- Turns in a drone's spray pump and is driven by magnets through the pump's rear wall.
- Datum: the wall's wet face; distances forward.
- Housing: bore 47.4 mm at its narrowest, floor at 17 mm. The inlet is central, 18 mm across; the outlet is in the side.
- It runs on a carbon bush, 8 mm outside and 11 mm long, from 3.5 to 14.5 mm, which must never come loose.
- It carries a ring magnet of 36 x 16 x 4 mm, as close to the wall as possible. Liquid must not reach it. A separate 1 mm thick cap, 39 mm across with a 13 mm hole, covers it.
- The wall has a central boss, 9 mm across and 2.5 mm high. A thrust washer, 8 mm across and 1 mm thick, lies between it and the bush.
- Duty: 5 litres a minute at 1.5 bar, 9,000 rpm, 0.12 N m, in pesticide.
- 50,000 a year.

Tip speed sets the diameter. At 9,000 rpm the vanes' 41.5 mm circle runs at 19.6 m/s. The dynamic pressure at that speed is 1.9 bar, some margin over 1.5 bar before losses. The disc is 42 mm.

I mould it in PBT-GF30, which takes up little water, so the magnet's pocket and the bush keep their fit. The carbon bush lies in the mould and the plastic closes round it. The plastic covers neither end, so only shrinkage would hold a smooth bush, and that is not enough for a bush that must never come loose. I therefore ask the bush's designer for two opposite flats in the middle of its length, 3 mm long and 0.5 mm deep. The plastic is drawn to fill them, and holds the bush both endways and against turning.

Six straight vanes, 2 mm thick and 8 mm high, come out of the mould without slides. They end 1 mm short of the housing's floor.

The magnet sits in a pocket in the back, over a 1.7 mm web. A shallow recess takes the cap, which is welded flush, and the back then runs 1 mm from the wall. A 10.4 mm opening clears the wall's boss.

The pocket is 4.3 mm deep below the cap's lands. At 4 mm, just the magnet's thickness, the glue under the magnet or a slightly thick magnet would hold the cap off its weld. The spare 0.3 mm puts the magnet up to 2.3 mm from the wall instead of 2 mm, the price of a cap that seats. Flat lands would have no plastic to spare for the melt, so each of the two has a ridge 0.4 mm high that melts into the weld.

The part in build123d (millimetres):

```python
"""Impeller. Moulded round the carbon bush that it runs on; a welded cap shuts its magnet off from the liquid.
The wall's wet face is at z = 44, and forward is toward -z."""

import math
from build123d import *

X = Vector(1, 0, 0)
Z = Vector(0, 0, 1)
PUMP_FACE = 24
PUMP_RIM = 44
PUMP_GAP = 1
PUMP_BUSH_D = 8
PUMP_BUSH_Z = 29.5
PUMP_BUSH_L = 11
CUT = Mode.SUBTRACT


def tan(degrees):
    return math.tan(math.radians(degrees))


def point(place, *xyz):
    return (place * Pos(*xyz)).position


def way(place, direction):
    return point(place, *direction) - place.position


def outline(corners, r=0, inset=0):
    """A polygon with round corners; a corner is (x, y) or (x, y, its own radius)."""
    with BuildSketch() as sketch:
        points = [c[:2] for c in corners]
        area = sum(a[0] * b[1] - a[1] * b[0] for a, b in zip(points, points[1:] + points[:1]))
        Polygon(*(points if area > 0 else points[::-1]), align=None)
        for c in corners:
            if radius := c[2] if len(c) > 2 else r:
                fillet(sketch.vertices().sort_by_distance((*c[:2], 0))[0], radius)
        if inset:
            offset(amount=-inset)
    return sketch.sketch


def oblong(length, width, r=0, at=(0, 0)):
    return outline([(at[0] + i * length / 2, at[1] + j * width / 2) for i, j in ((1, 1), (-1, 1), (-1, -1), (1, -1))], r)


def prism(sketch, z0, z1, draft=0, mode=Mode.ADD):
    """The sketch at z0, drawn up or down to z1, narrowing by the draft."""
    return extrude(Pos(0, 0, z0) * sketch, abs(z1 - z0), dir=Z * math.copysign(1, z1 - z0), taper=draft, mode=mode)


def turned(profile, place=Location(), mode=Mode.ADD, r=0):
    """A profile (radius, z), revolved about the place's z."""
    return revolve(place * (Plane.XZ * outline(profile, r)), Axis(place.position, way(place, Z)), mode=mode)


def pegs(spots, d, z0, z1, draft=0, mode=Mode.ADD, place=Location()):
    """Round bosses or holes, d across at z0, narrowing by the draft toward z1."""
    end, plane = d / 2 - abs(z1 - z0) * tan(draft), Plane((0, 0, z0), X, Z * (z1 - z0))
    peg = Solid.make_cone(d / 2, end, abs(z1 - z0), plane) if draft else Solid.make_cylinder(end, abs(z1 - z0), plane)
    add([place * Pos(*spot) * peg for spot in spots], mode=mode)


def rod(d, z0, z1, draft=0, mode=Mode.ADD, place=Location()):
    pegs([(0, 0)], d, z0, z1, draft, mode, place)


def make_ring(d, bore, height):
    with BuildPart() as ring:
        with BuildSketch():
            Circle(d / 2)
            if bore:
                Circle(bore / 2, mode=CUT)
        extrude(amount=height)
    return ring.part


MAGNET_D, MAGNET_BORE, MAGNET_T = 36, 16, 4  # coupling rings
IMPELLER_BACK, IMPELLER_CAP = PUMP_RIM - PUMP_GAP, (39, 13, 1)
MAGNET_PLAY = 0.3  # room for the glue and a thick magnet, so that the cap meets its lands
MAGNET_FLOOR = IMPELLER_BACK - IMPELLER_CAP[2] - MAGNET_T - MAGNET_PLAY
BUSH_FLAT_L, BUSH_FLAT_DEEP = 3, 0.5  # two opposite flats in the middle of the bush

web, (cap_d, cap_bore, cap_t) = MAGNET_FLOOR - 1.7, IMPELLER_CAP
land, bush_middle = IMPELLER_BACK - cap_t, PUMP_BUSH_Z + PUMP_BUSH_L / 2
with BuildPart() as impeller:
    rod(42, web, IMPELLER_BACK, 1)
    rod(13, web, web - 4.5, 14)
    for k in range(6):
        prism(Rot(0, 0, 60 * k) * oblong(11.5, 2, 0, (15, 0)), web, PUMP_FACE + 4, 1)
    turned([(MAGNET_BORE / 2 - 0.1, MAGNET_FLOOR), (MAGNET_D / 2 + 0.1, MAGNET_FLOOR), (MAGNET_D / 2 + 0.2, IMPELLER_BACK), (MAGNET_BORE / 2 - 0.2, IMPELLER_BACK)], mode=CUT)
    add(Pos(0, 0, IMPELLER_BACK - cap_t) * make_ring(cap_d + 0.2, cap_bore - 0.2, cap_t), mode=CUT)
    for r in ((cap_bore + MAGNET_BORE) / 4, (cap_d + MAGNET_D) / 4):  # a ridge on each land, 0.4 high, melts into the cap's weld
        turned([(r - 0.5, land - 0.1), (r, land + 0.4), (r + 0.5, land - 0.1)])
    rod(10.4, PUMP_BUSH_Z + PUMP_BUSH_L - 0.5, IMPELLER_BACK, mode=CUT)
    rod(PUMP_BUSH_D, PUMP_BUSH_Z, IMPELLER_BACK, mode=CUT)
    for s in (1, -1):  # the plastic that fills the bush's flats
        prism(oblong(1, 5, 0, (s * (PUMP_BUSH_D / 2 - BUSH_FLAT_DEEP + 0.5), 0)), bush_middle - BUSH_FLAT_L / 2, bush_middle + BUSH_FLAT_L / 2)

result = impeller.part
```
